A robot arm of 445 kg is set on its stand by forklift. One guide for a fork is needed on each side of its turret, and each carries half the weight.

- Fork: 100 mm wide and 35 mm thick, entering horizontally, parallel to the mounting plate. Allow 5 mm of height and 20 mm of width for careless driving.
- Mounting plate: upright, 10 mm thick and 220 mm long, of weldable steel. A row of M12 screw heads crosses it. Measured from that row, the plate ends 80 mm up, and the first 15 mm must stay free for heads and key.
- Room: 170 mm outward from the plate.
- The fork presses upward on the guide's roof, 2.2 kN each.
- Painted, used rarely, indoors. 600 a year.

A closed tube guides the fork on all four sides and comes ready from stock, so I only saw it to length. Rectangular tube of 150 × 50 × 4 mm leaves 142 × 42 inside: 7 mm over the fork's thickness and 42 over its width. It fits in the 65 mm of free height on the plate. Cutting it 220 mm long uses the whole plate for the weld.

One side is held and the other hangs free, so the roof bends where it meets the held side. Taking roof and floor as linked by the outer wall, the moment there is about a quarter of 2.2 kN × 142 mm, or 78 N m. On a strip 220 wide and 4 thick that gives 78,000 / 587 = 133 MPa. S235 yields at 235, which is enough for the arm alone, but not a licence to lift more. Tumbling takes the burrs off the sawn ends.

CAD program (build123d, mm):

```python
"""Fork pocket, drawn standing on a sawn end: the fork enters along z, the roof is at +y, and the origin is the middle of the tube's section."""

import math
from typing import NamedTuple
from build123d import *

STOCK = 3  # left on cast faces that are machined
LEAD = 0.8  # chamfer at the mouth of a seat
EDGE = 0.5  # break on a cut edge that a hand meets
DRILL_POINT = 140


class Thread(NamedTuple):
    pitch: float
    clearance: float
    head: float
    key: float


M = {3: Thread(0.5, 3.4, 5.5, 2.5), 4: Thread(0.7, 4.5, 7, 3), 5: Thread(0.8, 5.5, 8.5, 4), 6: Thread(1, 6.6, 10, 5),
     8: Thread(1.25, 9, 13, 6), 10: Thread(1.5, 11, 16, 8), 12: Thread(1.75, 13.5, 18, 10), 16: Thread(2, 18, 24, 14)}
POST_WALL = 4
POST_CORNER = 8
WING_L = 220
POCKET_W = 150
POCKET_H = 50


def belt(circles):
    """The outline of a belt laid anticlockwise round circles (x, y, r); a negative r bends it inward."""
    runs = []
    for (x0, y0, r0), (x1, y1, r1) in zip(circles, circles[1:] + circles[:1]):
        way = math.atan2(y1 - y0, x1 - x0) - math.asin((r1 - r0) / math.hypot(x1 - x0, y1 - y0))
        right = Vector(math.sin(way), -math.cos(way))
        runs.append((Vector(x0, y0) + right * r0, Vector(x1, y1) + right * r1))
    with BuildSketch() as outline:
        with BuildLine():
            for (a, b), (c, _) in zip(runs, runs[1:] + runs[:1]):
                Line(a, b)
                TangentArc(b, c, tangent=b - a)
        make_face()
    return outline.face()


def pad(w, h, r, x=0, y=0):
    return belt([(x + i * (w / 2 - r), y + j * (h / 2 - r), r) for i, j in ((1, 1), (-1, 1), (-1, -1), (1, -1))])


def arc_slot(r, first, last, width, centre=(0, 0)):
    with BuildSketch() as slot:
        with BuildLine(mode=Mode.PRIVATE) as line:
            CenterArc(centre, r, first, last - first)
        SlotArc(line.edge(), width)
    return slot.face()


def turned(*profile):
    """A body of revolution about z from (diameter, z) or (diameter, z, corner radius) points."""
    with BuildPart() as body:
        with BuildSketch(Plane.XZ) as section:
            Polygon(*[(p[0] / 2, p[1]) for p in profile], align=None)
            for d, z, r in (p for p in profile if len(p) == 3):
                fillet(section.vertices().sort_by_distance((d / 2, z))[0], r)
        revolve()
    return body.part


def tap_drill(m):
    return round((m - M[m].pitch) * 10 + 0.01) / 10


def edge_break(cut):
    """The groove that a chamfer mill's point runs along a rim or an edge."""
    def vee(at):
        return (at - 2 * EDGE, EDGE), (at + 2 * EDGE, -3 * EDGE), (at + 6 * EDGE, EDGE)

    with BuildPart() as chip:
        if cut.how == "edge":
            with BuildSketch(Plane.YZ):
                Polygon(*vee(-4 * EDGE), align=None)
            extrude(amount=cut.size / 2, both=True)
        elif isinstance(cut.size, tuple):
            with BuildSketch(Plane.XZ) as section:
                Polygon(*vee(cut.size[0] / 2), align=None)
            sweep(section.sketch, pad(*cut.size, cut.corner).outer_wire())
        else:
            with BuildSketch(Plane.XZ.rotated((0, 0, -cut.span / 2))) as section:
                Polygon(*vee(cut.size / 2), align=None)
            revolve(section.sketch, revolution_arc=cut.span)
    return chip.part


def cutter_shape(cut):
    d, top = cut.size, cut.above
    if cut.how in ("rim", "edge"):
        return edge_break(cut)
    if isinstance(d, tuple):
        return Solid.extrude(pad(*d, cut.corner).moved(Pos(0, 0, -cut.depth)), (0, 0, cut.depth + top))
    if cut.how == "slot":
        return Solid.extrude(arc_slot(*cut.arc, d), (0, 0, -cut.depth))
    if cut.how == "spigot":
        return turned((d - 2 * LEAD, 0), (d, -LEAD), (d, -cut.depth), (d + 4 * STOCK, -cut.depth), (d + 4 * STOCK, 0))
    wall = [(d, top), (d, -cut.depth), (0, -cut.depth - cut.point)]
    if cut.how == "lead":
        wall = [(d + 2 * LEAD, 0), (d, -LEAD), (0, -LEAD)]
    elif cut.how == "seat":
        wall[:1] = [(d + 2 * LEAD, 0), (d, -LEAD)]
    elif cut.how in ("tap", "ream") and not cut.through:
        pilot, run_out = (tap_drill(d), 3 * M[d].pitch) if cut.how == "tap" else (d - 0.1, 2)
        point = pilot / 2 / math.tan(math.radians(DRILL_POINT / 2))
        wall[2:] = [(pilot, -cut.depth), (pilot, -cut.depth - run_out), (0, -cut.depth - run_out - point)]
    return turned((0, wall[0][1]), *wall)


def machine(cuts):
    """Takes the listed features off the part that is being built."""
    add([shape.moved(place) for cut in cuts for shape in [cutter_shape(cut)] for place in cut.at], mode=Mode.SUBTRACT)


w = POCKET_W
h = POCKET_H
length = WING_L
cuts = ()

with BuildPart() as tube:
    with BuildSketch():
        RectangleRounded(w, h, POST_CORNER)
        RectangleRounded(w - 2 * POST_WALL, h - 2 * POST_WALL, POST_CORNER - POST_WALL, mode=Mode.SUBTRACT)
    extrude(amount=length)
    if cuts:
        machine(cuts)

result = tube.part
```
